The front of a Type 2 vehicle connector carries five contacts into the car's inlet (IEC 62196-2). Millimetres from the centre of its mouth, y toward the flat, d for depth.

- Inlet: well R25.8, flat at y 18.8, 35.5 deep; shroud up to 63 across; towers up to 13.8 (pilots 9.3), ending at d 6.
- Pins, 6 mm: L1, N (±16, 0); earth (0, 0); L2, L3 (±8, -13.9), unused. Pilots, 3 mm: (±8, 11.2).
- Lock pin: needs 7 x 10 openings at d 11, left, right and on the flat.
- Sockets from behind: 8.5 mm, tips at d 8 (earth) and 10; pilots 5 mm, d 13. Their 1.5 mm O-rings are squeezed 20%. A screwed plate at d 45.5 holds them.
- Handle: front wall at d 39, 46.3 mm hole, opened to 49.2 mm over its first 2.8 mm to seat a 2 mm O-ring.
- 100 N push, IP54, -25 to +40 C, 30,000 a year.

The inlet fixes the mouth; the freedom lies in how the contacts are held. The nose is injection moulded in flame-retardant, glass-filled nylon, which is stiff and insulates the mains contacts.

Each used tower's front bore is 0.6 mm wider than the pin, and the socket sits behind a shoulder, 2 to 7 mm inside. A finger can't reach it. The sockets load from the back, where seats 2.4 mm wider than their bodies leave 1.2 mm for the 1.5 mm O-rings, a squeeze of 20%.

The L2 and L3 towers are cored 6.9 mm wide but stay closed at the floor, so a three-phase inlet's pins can enter and no water passes. Two of the plate's three screw bosses stand behind them, where no socket needs the room.

A 4 mm flange bears on the handle's front wall and takes the push. Behind it, a 46 mm collar carries the O-ring. Three slides form the lock openings. Their draft narrows these from 7.2 x 10.2 mm outside to the 7.0 x 10.0 mm that the lock pin needs at the well. Openings of 7.0 x 10.0 mm outside would end at 6.8 x 9.8 mm, 0.2 mm too small for it.

CAD program (build123d, mm):

```python
"""Nose. Origin at the centre of its mouth, flat at +y, z out of the mouth: depth d is -z."""

from build123d import *

DRAFT, CUT = 0.6, Mode.SUBTRACT
TAP_D = 2.5
BOSS_D = 6.5
WELL_R, WELL_FLAT, WELL_DEPTH, TOWER_TOP = 25.8, 18.8, 35.5, -6  # the towers are set back to clear the floors of the inlet's bores
POWER, EARTH, EMPTY, PILOTS = [(16, 0), (-16, 0)], [(0, 0)], [(8, -13.9), (-8, -13.9)], [(-8, 11.2), (8, 11.2)]  # L1, N; PE; L2, L3; CP, PP
SHROUD_R, SHROUD_FLAT, FLANGE_R, FLANGE_FLAT, FLANGE_Z = 31.5, 24.2, 34.5, 27, (-35, -39)
LOCK, LOCK_Z = (7, 10), -11
COLLAR_D = 46
NOSE_BACK = -45.5
NOSE_FLOOR = 3
SOCKETS = {"power": dict(at=POWER, tower=13.8, pin=6, body=8.5, tip=-10, bore=5.7, deep=25, wire=2.4),
           "earth": dict(at=EARTH, tower=13.8, pin=6, body=8.5, tip=-8, bore=5.7, deep=27, wire=2.4),
           "pilot": dict(at=PILOTS, tower=9.3, pin=3, body=5, tip=-13, bore=2.7, deep=5, wire=1.2)}
SOCKET_FLOAT = 0.3
RING_CORD = 1.5
RING_SEAT = 4.3
PLATE_SCREWS = EMPTY + [(0, 17.5)]


def rise(outline, z0, z1, at=((0, 0),), draft=DRAFT, mode=Mode.ADD):
    """Drafted bosses, ribs or cored holes that narrow from z0 toward z1. outline: a face, a diameter, or (x size, y size[, radius])."""
    if not isinstance(outline, Face):
        with BuildSketch() as sketch:
            Circle(outline / 2) if not isinstance(outline, tuple) else RectangleRounded(*outline) if len(outline) > 2 else Rectangle(*outline)
        outline = sketch.face()
    outline = outline if outline.normal_at().Z > 0 else -outline
    solid = Solid.extrude_taper(outline, (0, 0, abs(z1 - z0)), draft) if draft else Solid.extrude(outline, (0, 0, abs(z1 - z0)))
    solid = solid if solid.center().Z * (z1 - z0) > 0 else solid.mirror(Plane.XY)
    add([Pos(x, y, z0) * solid for x, y in at], mode=mode)


def prism(outline, z0, z1, at=((0, 0),), draft=0):
    with BuildPart() as piece:
        rise(outline, z0, z1, at, draft)
    return piece.part


def dee(radius, flat, corner=5.0):
    """The Type 2 outline: a circle with a flat at +y."""
    with BuildSketch() as sketch:
        Circle(radius)
        split(bisect_by=Plane.XZ.offset(-flat))
        fillet([v for v in sketch.vertices() if v.Y > flat - 0.01], corner)
    return sketch.face()


def lock_openings():
    """The cutters of the lock openings, to the right, on the flat and to the left. They narrow inward, to the lock pin's size at the well."""
    return [Rot(Z=turn) * Pos(reach + 25, 0, LOCK_Z) * Rot(Y=-90) * Solid.extrude_taper(Face.make_rect(LOCK[1] + 1.1, LOCK[0] + 1.1), (0, 0, 31), 1)
            for turn, reach in ((0, SHROUD_R), (90, SHROUD_FLAT), (180, SHROUD_R))]


def well():
    return prism(dee(WELL_R + 0.35, WELL_FLAT + 0.35, 2), 0, -WELL_DEPTH, draft=DRAFT)


floor = -WELL_DEPTH - NOSE_FLOOR
with BuildPart() as nose:
    rise(dee(FLANGE_R, FLANGE_FLAT, 8), FLANGE_Z[1], FLANGE_Z[0])
    fillet(nose.edges().group_by(Axis.Z)[-1], 1)
    rise(dee(SHROUD_R, SHROUD_FLAT, 6), FLANGE_Z[0], 0)
    fillet(nose.faces().filter_by(Plane.XY).sort_by(Axis.Z)[1].inner_wires()[0].edges(), 1.2)
    chamfer(nose.edges().group_by(Axis.Z)[-1], 0.8)
    add([well(), *lock_openings()], mode=CUT)
    # collar for the seal, sleeves for the sockets and screw bosses
    rise(COLLAR_D, FLANGE_Z[1], NOSE_BACK, draft=0)
    rise(COLLAR_D - 4, NOSE_BACK, floor, mode=CUT)
    rise(BOSS_D + 1.5, floor, NOSE_BACK, PLATE_SCREWS)
    for s in SOCKETS.values():
        rise(s["tower"], -WELL_DEPTH, TOWER_TOP, s["at"])
        rise(s["body"] + 5.4, floor, NOSE_BACK, s["at"])
        rise(s["pin"] + 0.6, TOWER_TOP, s["tip"], s["at"], draft=0, mode=CUT)
        rise(s["pin"] + 1.8, TOWER_TOP, TOWER_TOP - 0.7, s["at"], draft=45, mode=CUT)
        rise(s["body"] + 1.4, NOSE_BACK, s["tip"] + SOCKET_FLOAT, s["at"], mode=CUT)
        rise(s["body"] + 1.6 * RING_CORD, NOSE_BACK, NOSE_BACK + RING_SEAT, s["at"], draft=0, mode=CUT)
        rise(s["body"] + 2 * RING_CORD + 0.2, NOSE_BACK, NOSE_BACK + 1.2, s["at"], draft=20, mode=CUT)  # leads the O-ring in
    rise(SOCKETS["power"]["tower"], -WELL_DEPTH, TOWER_TOP, EMPTY)
    rise(SOCKETS["power"]["pin"] + 0.9, TOWER_TOP, -WELL_DEPTH, EMPTY, mode=CUT)
    rise(SOCKETS["power"]["pin"] + 1.8, TOWER_TOP, TOWER_TOP - 0.7, EMPTY, draft=45, mode=CUT)
    rise(TAP_D, NOSE_BACK, NOSE_BACK + 7.8, PLATE_SCREWS, mode=CUT)

result = nose.part
```
